A pivot is needed between a jack's base and one of its arms. It crosses both walls of the base and must let the arm swing 64° freely for the life of the car.

Measured from the outer face of the near wall: the near wall is 2.5 mm thick with a 9.5 mm hole. The far wall lies between 36.7 and 39.2 mm, with an 8.2 mm hole. The arm's two walls, each 2.5 mm thick with 9.5 mm holes, run just inside them with 0.3 mm of play.

The arm pushes with 11.2 kN, half at each wall. The pivot must not work loose or squeeze the base's walls onto the arm. Parts are painted and see damp and salt. Two go into each jack, so 400,000 a year.

An ordinary rivet would draw the walls together and pinch the arm. This one has a shoulder. Its 9.35 mm shank runs through the near wall and the arm and stops against the far wall's inner face. Only an 8 mm tail passes on, and it is spun into a 12 mm head. Shoulder and tail clamp that one wall.

The shank is 37.0 mm long under the domed head, 0.3 mm more than the distance to the far wall, so the shoulder seats before the head does. The play of 0.15 mm in the holes keeps the arm free.

Half the load, 5.6 kN, shears the tail at 5600 / 50 = 112 MPa. Cold-headed 23MnB4 carries that without hardening, and it has to stay soft for the spinning. The domed head is 12.5 mm across.

The model, in FreeCAD:

```python
"""Base rivet, as set: the domed head stands on z = 0, the tail points to -z. The near wall's outer face is at z = -0.3."""

import math

import FreeCAD as App
import Part
from FreeCAD import Vector

SIDE_PLAY = 0.3  # between painted walls
ARM_T = 2.5
UPPER_W = 28
LOWER_W = UPPER_W + 2 * (SIDE_PLAY + ARM_T)
BASE_T = 2.5
BASE_W = LOWER_W + 2 * (SIDE_PLAY + BASE_T)  # at the waist
RIVET_HEAD_D, RIVET_HEAD_H = 12.5, 3.2
RIVET_HOLE, RIVET_PLAY = 9.5, 0.15
RIVET_D = RIVET_HOLE - RIVET_PLAY
TAIL_D = 8
TAIL_HEAD_D = 12
TAIL_HEAD_H = 2.5
HEAD_PLAY = 0.3  # under the domed head, so that the shoulder seats first
BASE_GRIP = BASE_W + HEAD_PLAY
grip = BASE_GRIP
wall = BASE_T

r = RIVET_D / 2
dome_rise = RIVET_HEAD_H * 3 / 4
dome_r = ((RIVET_HEAD_D / 2) ** 2 + dome_rise**2) / (2 * dome_rise)
dome_mid = math.asin(RIVET_HEAD_D / 2 / dome_r) / 2
tail_fillet = 0.6 * TAIL_HEAD_H
bottom = -grip - TAIL_HEAD_H

dome = Part.Arc(
    Vector(0, 0, RIVET_HEAD_H),
    Vector(dome_r * math.sin(dome_mid), 0, RIVET_HEAD_H - dome_r * (1 - math.cos(dome_mid))),
    Vector(RIVET_HEAD_D / 2, 0, RIVET_HEAD_H / 4),
).toShape()
side = Part.makePolygon([
    Vector(RIVET_HEAD_D / 2, 0, RIVET_HEAD_H / 4),
    Vector(RIVET_HEAD_D / 2, 0, 0),
    Vector(r, 0, 0),
    Vector(r, 0, wall - grip),
    Vector(TAIL_D / 2, 0, wall - grip),
    Vector(TAIL_D / 2, 0, -grip),
    Vector(TAIL_HEAD_D / 2, 0, -grip),
    Vector(TAIL_HEAD_D / 2, 0, bottom + tail_fillet),
])
corner = Part.Arc(
    Vector(TAIL_HEAD_D / 2, 0, bottom + tail_fillet),
    Vector(
        TAIL_HEAD_D / 2 - tail_fillet * (1 - math.sqrt(0.5)),
        0,
        bottom + tail_fillet * (1 - math.sqrt(0.5)),
    ),
    Vector(TAIL_HEAD_D / 2 - tail_fillet, 0, bottom),
).toShape()
end = Part.makePolygon([
    Vector(TAIL_HEAD_D / 2 - tail_fillet, 0, bottom),
    Vector(0, 0, bottom),
    Vector(0, 0, RIVET_HEAD_H),
])

profile = Part.Face(Part.Wire([dome] + side.Edges + [corner] + end.Edges))
result = profile.revolve(Vector(0, 0, 0), Vector(0, 0, 1), 360)
Part.show(result)
```
